Design the bracket from which the linkage of a fret-pressing tool hangs. The datum is the axis of the main pivot, with the row of links running left to right.

- Above: a press shank screws in, with an M5 x 0.8 stud 7.5 mm long, relieved for the first 1.6 mm, and a flat shoulder 7.5 mm across that brings down the force.
- Pivot pin: plain diameter 5.42 mm and 15.2 mm long between its head and nut. It needs about 0.2 mm of end float and 0.08 mm of running play in its bores.
- Rocker on the pin: 8.5 mm wide over its hubs, 8 mm elsewhere. Its top reaches 5.8 mm above the axis, and it must tilt at least 10 degrees each way.
- Screw heads and nuts on the links swing past about 6.5 mm from the axis at the closest, beside and below it.
- Load: 1,000 N down, with no yielding at 1,500 N.
- Dry workshop, no rust. 2,000 a year.

A rocker held on both sides calls for an inverted U, with the pin in double shear.

It is milled from C360 brass bar: sides, leg ends and gap from below, shoulders and thread from above. Both legs are then reamed in line at 5.5 mm, so the pin cannot bind.

- **Width over the legs:** 15 mm, which leaves the pin its 0.2 mm of float.
- **Gap:** 8.65 mm, for 0.15 mm of side play at the hubs. That leaves legs of 3.2 mm, and 1,500 N presses on their bores at about 45 MPa.
- **Roof:** 8.3 mm above the axis, 2.5 mm over the rocker's top.
- **Top:** 16 mm above the axis. This gives 7.7 mm of thread, of which the stud engages 5.9 mm, about 1.2 diameters, and keeps the end of the stud out of the gap.
- **Leg ends:** half-round at 5 mm radius, about 1.5 mm inside the closest path of the passing screw heads and nuts.

The model, in FreeCAD:

```python
"""Clevis."""

import FreeCAD as App
import Part
from FreeCAD import Vector

MAIN_BORE = 5.5
HOLE_CHAMFER = 0.2                     # clears the fillet under the pin's head
SIDE_PLAY = 0.15                       # of the rocker's hubs between the legs
STUD_D = 5
CLEVIS_W, CLEVIS_T, CLEVIS_TOP, SHOULDER_R = 10, 15, 16, 3
ROOF, ROOF_R, CLEVIS_CHAMFER = 8.3, 1.5, 0.2
MAIN_T = 8
HUB_H = 0.25
HUB_T = MAIN_T + 2 * HUB_H
GAP_W = HUB_T + SIDE_PLAY
TOL = 1e-3


front = -CLEVIS_T / 2
sides = Part.makePolygon([
    Vector(-CLEVIS_W / 2, front, 0),
    Vector(-CLEVIS_W / 2, front, CLEVIS_TOP),
    Vector(CLEVIS_W / 2, front, CLEVIS_TOP),
    Vector(CLEVIS_W / 2, front, 0),
])
round_end = Part.Arc(
    Vector(CLEVIS_W / 2, front, 0),
    Vector(0, front, -CLEVIS_W / 2),
    Vector(-CLEVIS_W / 2, front, 0),
).toShape()
profile = Part.Wire(sides.Edges + [round_end])
clevis = Part.Face(profile).extrude(Vector(0, CLEVIS_T, 0))

# shoulders: the top edges along X
shoulders = [
    e for e in clevis.Edges
    if e.BoundBox.ZMin > CLEVIS_TOP - TOL and e.BoundBox.XLength > TOL
]
clevis = clevis.makeFillet(SHOULDER_R, shoulders)

# outline of the two flat sides; the chamfer runs on along the tangent edges
outline = [
    e for e in clevis.Edges
    if e.BoundBox.XLength < TOL and e.BoundBox.ZLength > TOL
]
clevis = clevis.makeChamfer(CLEVIS_CHAMFER, outline)

# pin bore, chamfered on the side of the pin's head
bore = Part.makeCylinder(MAIN_BORE / 2, CLEVIS_T, Vector(0, front, 0), Vector(0, 1, 0))
bore_chamfer = Part.makeCone(
    MAIN_BORE / 2 + HOLE_CHAMFER, MAIN_BORE / 2, HOLE_CHAMFER,
    Vector(0, front, 0), Vector(0, 1, 0),
)
clevis = clevis.cut(bore).cut(bore_chamfer)

gap = Part.makeBox(2 * CLEVIS_W, GAP_W, 2 * ROOF, Vector(-CLEVIS_W, -GAP_W / 2, -ROOF))
gap = gap.makeFillet(ROOF_R, [e for e in gap.Edges if e.BoundBox.XLength > TOL])
clevis = clevis.cut(gap)

# tapped through for the shank
stud_hole = Part.makeCylinder(STUD_D / 2, CLEVIS_TOP - ROOF, Vector(0, 0, ROOF))
clevis = clevis.cut(stud_hole)

result = clevis
Part.show(result)
```
